A tunnel robot's drive belt runs between two upright side plates. This part closes one end of that space against fingers. Heights are from the track tubes' centres, widths from the robot's middle.

- Side plates: 10 mm thick, outer faces at ±74 mm, from height −38 to 66. Their end faces lie in one plane and have M3 threads at ±69 mm, heights 15 and 55.
- Floor under them: height −38.
- Pulley inside: its flange comes within 2 mm of the end plane.
- Guide rollers outside: at ±69.5 mm, heights −6 to 6, they come within 2.8 mm of that plane.
- Sprung roller arms beside the plates: 0.2 mm off their outer faces, heights −31 to −15, they swing up and down and reach 3 mm past that plane.
- Cover above: underside at height 81.
- A 50 N push at the middle must not reach the pulley.
- Damp, dripping air.
- 240 a year.

The part has to fit between a pulley 2 mm inside the end plane and rollers 2.8 mm outside it. A flat sheet does that, so I laser-cut it from 1.5 mm aluminium 5052 and anodise it against the damp. That leaves 1.3 mm to the rollers.

Between the plates it spans 128 mm. Taken as a beam 113 mm wide, it gives 50 × 128³ / (48 × 70,000 × 31.8) = 1.0 mm under the push, half the gap to the pulley.

It is 147 mm wide, which sets each edge back by 0.5 mm from the side plates' outer faces. Flush with them, at 148 mm, it would be too wide: the screws have 0.2 mm of play to each side in their holes, which is all the room there is beside the sprung arms, so with the least error in cutting an edge could rub on an arm. At 147 mm there is 0.7 mm beside each arm, and still 0.5 mm when the sheet sits fully to one side. It runs from height −36, 2 mm clear of the floor, to 77, which leaves 4 mm under the cover: too little for a finger. Four 3.4 mm holes meet the threads. These lie above the rollers, so the screw heads clear them too. The corners have a 3 mm radius.

The model, in CadQuery:

```python
"""End wall."""

import cadquery as cq


def four(x, y, cx=0, cy=0):
    return [(cx + i * x, cy + j * y) for j in (-1, 1) for i in (-1, 1)]


CLEAR = {2: 2.4, 2.5: 2.9, 3: 3.4, 4: 4.5, 5: 5.5, 6: 6.6, 8: 9, 10: 11}
DECK_TOP = -38
CHEEK_X = 64
CHEEK_T = 10
CHEEK_MIDDLE, CHEEK_OUT = CHEEK_X + CHEEK_T / 2, CHEEK_X + CHEEK_T
GUARD_T, GUARD_TOP, END_WALL_HOLES = 1.5, 77, four(CHEEK_MIDDLE, 20, 0, 35)


def guard(screws, width, foot, top):
    """Keeps fingers from the belt. y is the height over the tubes."""
    return (
        cq.Workplane("XY")
        .center(0, (top + foot) / 2)
        .box(width, top - foot, GUARD_T, centered=(True, True, False))
        .edges("|Z")
        .fillet(3)
        .faces(">Z")
        .workplane(origin=(0, 0, 0))
        .pushPoints(screws)
        .hole(CLEAR[3])
    )


result = guard(END_WALL_HOLES, 2 * CHEEK_OUT - 1, DECK_TOP + 2, GUARD_TOP)  # each edge stands back from the sprung arms
```
